Positions are from the centre of the opening.
- Closes the cable opening at the rear of a robot's iron base and carries every plug. 1,000 a year.
- Base: opening 280 by 164 mm; M6 threads at ±151 mm across, at heights −70, 0 and 70.
- Power socket 24 B: flange 140 by 43 mm, screws 130 by 32 mm apart, body behind it 111 by 34.
- Signal socket 10 B: flange 93 by 43 mm, screws 83 by 32 apart, body 64 by 34.
- Air fitting with M16 thread.
- Battery case: 142 by 74 mm, screws 156 mm apart, lead through its back.
- Inside, a shelf with a circuit board hangs on M6 screws at height −68, at −95, −45 and 95.
- An earth wire must reach the base through this part.
- Dusty hall; plugs are pushed and pulled by hand.

Everything is flat, so the panel is one laser-cut sheet of DC01, 324 by 210 mm. It is 4 mm thick, which gives the sockets' M4 screws nearly six turns of thread and saves loose nuts behind the plate.

The two sockets stand side by side in the upper half, 4.5 mm apart at their flanges, with the air fitting beside them. The battery case goes below, 7.5 mm under the sockets, so cells can be changed with the plugs in. Its lead has a hole of its own behind the case. Each socket body passes a window 1 to 2 mm larger than itself.

Six screws at the sides hold the panel to the base, and three plain holes along the lower edge take the shelf. The earth screw has a thread at the left. Paint would insulate the panel, so toothed washers under the six screws bite through it.

The model, in build123d:

```python
"""Connector panel."""

import math
from build123d import *

CLEARANCE = {3: 3.4, 4: 4.5, 5: 5.5, 6: 6.6, 8: 9, 10: 11, 12: 13.5, 16: 17.5, 20: 24}


def on(frames, places):
    """Each of the places in each of the frames."""
    frames, places = (v if isinstance(v, list) else [v] for v in (frames, places))
    return [frame * place for frame in frames for place in places]


def spots(points, z=0):
    return [Pos(x, y, z) for x, y in points]


def up(z):
    return Pos(0, 0, z)


HERE = Pos()
PANEL_SIZE = (324, 210)
PANEL_THICK = 4
PANEL_SCREWS = [(x, y) for x in (-151, 151) for y in (-70, 0, 70)]
PANEL_SOCKETS = [(Pos(-66, 42), 130), (Pos(55, 42), 83)]  # housings of size 24 B and 10 B, by their screws
AIR_INLET, EARTH_STUD, BATTERY_AT, BATTERY_SCREWS = (121, 48), (-118, -20), (45, -24), [(-78, 0), (78, 0)]
SHELF_SCREWS = [(-95, -68), (-45, -68), (95, -68)]


def outline(corners):
    """A face through the corners (x, y), or (x, y, radius) where one is rounded."""
    if sum(p[0] * q[1] - p[1] * q[0] for p, q in zip(corners, corners[1:] + corners[:1])) < 0:
        corners = corners[::-1]
    bends, edges = [], []
    for before, corner, after in zip(corners[-1:] + corners[:-1], corners, corners[1:] + corners[:1]):
        at, radius = Vector(*corner[:2]), sum(corner[2:])
        a, b = ((Vector(*p[:2]) - at).normalized() for p in (before, after))
        half = math.radians(a.get_angle(b)) / 2
        leg = radius / math.tan(half)
        bends.append([at + a * leg, at + (a + b).normalized() * (radius / math.sin(half) - radius), at + b * leg] if radius else [at])
    for bend, following in zip(bends, bends[1:] + bends[:1]):
        edges += [Edge.make_three_point_arc(*bend)] if len(bend) > 1 else []
        edges += [Edge.make_line(bend[-1], following[0])] if (bend[-1] - following[0]).length > 1e-6 else []
    return Face(Wire(edges))


def oblong(wide, high, radius=0, x=0, y=0):
    return [(x + i * wide / 2, y + j * high / 2, radius) for i, j in ((-1, -1), (1, -1), (1, 1), (-1, 1))]


def place(solid, at, mode):
    with Locations(*on(HERE, at)):
        add(solid, mode=mode)


def slab(corners, z0, z1, at=HERE, mode=Mode.ADD, draft=0, edge=0):
    """Extrudes an outline from z0 to z1; it narrows by the draft, and its far rim is rounded by edge."""
    with BuildPart() as feature:
        face = outline(corners).moved(up(z0))
        extrude(face if z1 > z0 else -face, abs(z1 - z0), taper=draft)
        if edge:
            fillet(feature.edges().group_by(Axis.Z)[-1 if z1 > z0 else 0], edge)
    place(feature.part, at, mode)


def rod(d, z0, z1, at=HERE, mode=Mode.ADD):
    with Locations(*on(at, up((z0 + z1) / 2))):
        Cylinder(d / 2, abs(z1 - z0), mode=mode)


def drilled(d, depth, at):
    rod(d, -depth, 0, at, Mode.SUBTRACT)


def socket_screws(span, z=0):
    return spots([(x, y) for x in (-span / 2, span / 2) for y in (-16, 16)], z)


t = PANEL_THICK
with BuildPart() as panel:
    slab(oblong(*PANEL_SIZE, 8), 0, t)
    for at, span in PANEL_SOCKETS:
        slab(oblong(span - 17, 35, 3), 0, t, at, Mode.SUBTRACT)
        drilled(4, t, on(at, socket_screws(span, t)))
    drilled(CLEARANCE[6], t, spots([*PANEL_SCREWS, *SHELF_SCREWS], t))
    drilled(4, t, on(Pos(*BATTERY_AT, t), spots(BATTERY_SCREWS)))
    drilled(6, t, Pos(*EARTH_STUD, t))
    drilled(16.5, t, spots([AIR_INLET, BATTERY_AT], t))

result = panel.part
```
